This part guides the slack fibre in a flat steel cassette. It sits on the inside of the top, which must not be drilled.

Datum: the loop's centre on that face; z into the housing, y toward the front.

- Twenty-four 0.9 mm tubes pass round the rear of the loop and leave toward the front. None may bend under 30 mm radius, nor hang down onto the lid, 26 mm away.
- Two 2 mm bundles cross at y = 51.9, running along x: one at x = 15.1, z = 8.8, the other at x = -15.1, z = 11.5. Each must be held there, and pressed in by hand.
- Two connectors enter from the rear at x = ±8.2, each 9.7 mm wide, with their near sides at z = 6.25.
- The side walls are at x = ±49, the rear wall at y = -35.8.

Mouldings can't exceed 100 mm. 4,000 a year.

A drum of 30 mm radius sets the smallest bend by itself: a tube lying on it has its centre at 30.45 mm. The wall is 1.2 mm thick and 16 mm high. It is open toward the front, where the tubes leave, and only 5.75 mm high over the two connectors, which clears them by 0.5 mm.

Four fingers reach out to 38 mm radius and keep the tubes off the lid. Each ends in a lip 5 mm deep, so a tube can't slip off sideways.

Two arms run forward from the base ring to posts for the bundles. Each post has a keyhole: a 2.1 mm seat behind a 1.7 mm slot, so the bundle is pressed in and stays.

It is moulded in ABS and fixed by tape under the ring and arms. There is no floor under the fingers, so the mould needs no slides; the keyholes' 0.2 mm lips spring off it. The whole part is 87 mm long.

CAD program (CadQuery, mm):

```python
"""Fibre spool. Taped to the top by its face z = 0. The drum limits the tubes' bend, fingers keep them off the lid, two posts hold the bundles"""

from math import acos, radians, sin, tan
import cadquery as cq

SHEET = 1.2
WIDTH = 101
HEIGHT = 28.5
DRAFT = 0.5  # on the mouldings
MPO_W = 14.7
MPO_H = 9.7
MPO_FLANGE_T = 2
MPO_X, MPO_Y, MPO_Z = 8.2, -MPO_FLANGE_T, 13.7
MPO_PLUG_L = 30
BEND = 31
SPOOL_R, SPOOL_Y, SPOOL_H, SPOOL_WALL, SPOOL_BASE = 30, 37, 16, 1.2, 8
FINGERS, FINGER_W, FINGER_R, FINGER_LIP = (-15, -50, -130, -165), 5, 38, 5
SHROUD = (20, 5.4, 6.4)
SHROUD_X = WIDTH / 2 - SHEET - SHROUD[2] / 2
SWING = acos((MPO_X + SHROUD_X) / (2 * BEND))  # a bundle swings out by this angle to gain room for its half turn
LOOP_X, LOOP_Y = SHROUD_X - BEND, MPO_Y + MPO_PLUG_L + 2 * BEND * sin(SWING)
POST_Y = LOOP_Y + BEND - SPOOL_Y
LEVELS = {1: 18.5, -1: 15.8}
BUNDLE_D = 2

top, inner = HEIGHT - SHEET, SPOOL_R - SPOOL_WALL
under, lip, clear, span = SPOOL_H - SPOOL_WALL, FINGER_R - SPOOL_WALL, top - MPO_Z - MPO_W / 2 - 0.5, MPO_X + MPO_H / 2 + 1

spool = (
    cq.Workplane("XZ")
    .polyline([(inner, 0), (SPOOL_R, 0), (SPOOL_R + SPOOL_H * tan(radians(2 * DRAFT)), SPOOL_H), (inner + 0.4, SPOOL_H)])
    .close()
    .revolve(360, (0, 0, 0), (0, 1, 0))
)

# open toward the front, where the tubes leave
spool = spool.cut(
    cq.Workplane("YZ")
    .polyline([(SPOOL_R - 8, 0), (FINGER_R, 0), (FINGER_R, SPOOL_H), (SPOOL_R - 9, SPOOL_H)])
    .close()
    .extrude(FINGER_R, both=True)
)

# low over the two connectors
spool = spool.cut(
    cq.Workplane("XZ")
    .polyline([(-span, clear), (span, clear), (span + 1, SPOOL_H), (-span - 1, SPOOL_H)])
    .close()
    .extrude(FINGER_R)
)

hook = (
    cq.Workplane("XZ")
    .polyline([(SPOOL_R - 0.5, under), (lip, under), (lip + 0.1, SPOOL_H - FINGER_LIP), (FINGER_R - 0.1, SPOOL_H - FINGER_LIP),
               (FINGER_R, SPOOL_H), (SPOOL_R - 0.5, SPOOL_H)])
    .close()
    .extrude(FINGER_W / 2, both=True)
)
for angle in FINGERS:
    spool = spool.union(hook.rotate((0, 0, 0), (0, 0, 1), angle))

arm_l = POST_Y + SPOOL_BASE / 2
arms = (
    cq.Workplane("XY")
    .pushPoints([(-LOOP_X, arm_l / 2), (LOOP_X, arm_l / 2)])
    .rect(SPOOL_BASE, arm_l)
    .extrude(SPOOL_WALL)
    .edges("|Z")
    .fillet(2)
)
base = (
    cq.Workplane("XY")
    .circle(inner + 0.5)
    .extrude(SPOOL_WALL)
    .union(arms)
    .cut(cq.Workplane("XY").circle(SPOOL_R - SPOOL_BASE).extrude(SPOOL_WALL))
)
spool = spool.union(base)

for side, level in LEVELS.items():  # each bundle is pressed into a keyhole
    post = (
        cq.Workplane("XY", origin=(side * LOOP_X, POST_Y, SPOOL_WALL))
        .rect(2, 5)
        .extrude(top - level + 1.5 - SPOOL_WALL, taper=DRAFT)
    )
    keyhole = cq.Workplane("YZ", origin=(side * LOOP_X, POST_Y, top - level))
    post = post.cut(keyhole.circle(BUNDLE_D / 2 + 0.05).extrude(2, both=True))
    post = post.cut(keyhole.center(0, BUNDLE_D / 2).rect(BUNDLE_D - 0.3, BUNDLE_D).extrude(2, both=True))
    spool = spool.union(post)

result = spool
```
